Cover for the outer face of a pool robot's front wheel, 20,000 yearly. Distances along the axle are from the robot's middle, in mm.
1. The wheel's web has a flat face at 132.4. A hub nose of 12.2 diameter stands on it, up to 134.6.
2. The wheel's drum has a mouth of 70.0 diameter at 140, with an undercut of 70.7 behind it from 139 to 139.85 and a ledge at 139. A ring of 18 slots, open to the outside, starts at 69.6 diameter, so mouth and undercut exist only on the 18 spokes between the slots, each 1.3 wide.
3. On the axle's end sit a washer and a clip, both 12 across, from 134.7 to 137.2, then a soft plug with a grip 16 long, out to 143.6. The plug must be pulled with the cover in place.
4. The cover comes off for work on the clip, and goes on by hand.
5. It stands knocks against pool walls, sun and chlorine, and should shed dirt.

A smooth turned form sheds dirt best, so the cap is a ring that swells from the drum's edge to a crown at 143.4 and dips to a well in the middle. The well is 19 to 20 mm across: the axle's washer and clip sit in it freely, and nearly 2 mm of room round the 16 mm grip lets fine pliers pull the plug.

The well's floor, 2 mm thick, rests on the wheel's web and fits round the hub nose, so a knock on the crown goes into the wheel at two places, here and at the ledge. The outer edge is 70.6 mm across and snaps behind the 70 mm mouth, 0.3 mm deep at each of the 18 spokes, which still lets it be prised off.

It is injection moulded in ASA, for the sun and a polished face, with about 2 mm of wall at the crown.

The model, in OpenSCAD:

```openscad
// Front cap.

$fn = 180;

WALL = 2.4;
FRONT_R = 44.5;
TRACK_OUT = 141;
SLOT_IN = 10;
WEB_X = 130;
NOSE_R = 6.2;
CAP_X = 139;  // where a cap lies on its wheel
r = FRONT_R;

edge = r - SLOT_IN + 0.3;
floor_z = WEB_X + WALL;
crown = 0.6 * (r - SLOT_IN);

// the point at u on the polynomial through p[a] .. p[b], met at t[a] .. t[b]
function curve_at(p, t, u, a, b) =
    a == b ? p[a]
    : ((t[b] - u) * curve_at(p, t, u, a, b - 1)
        + (u - t[a]) * curve_at(p, t, u, a + 1, b)) / (t[b] - t[a]);

// a smooth cubic through four points, spaced by their chord lengths
function spline(p, steps = 48) =
    let (
        t1 = norm(p[1] - p[0]),
        t2 = t1 + norm(p[2] - p[1]),
        t3 = t2 + norm(p[3] - p[2])
    )
    [for (i = [0:steps]) curve_at(p, [0, t1, t2, t3], t3 * i / steps, 0, 3)];

module cap() {
    rotate_extrude()
        polygon(concat(
            spline([[edge, TRACK_OUT], [crown, TRACK_OUT + 2.4], [14, TRACK_OUT + 1.2], [10, TRACK_OUT - 2]]),
            [[9.6, floor_z + 2], [NOSE_R, floor_z + 2], [NOSE_R, floor_z], [11.6, floor_z]],
            spline([[11.9, TRACK_OUT - 2.8], [15, TRACK_OUT - 0.6], [crown, TRACK_OUT + 0.4], [edge - 2.5, TRACK_OUT - 1.3]]),
            [[edge - 2.2, CAP_X], [edge + 0.2, CAP_X], [edge + 0.5, CAP_X + 0.4],
                [edge + 0.5, CAP_X + 0.8], [edge + 0.05, CAP_X + 0.85]]
        ));
}

cap();
```
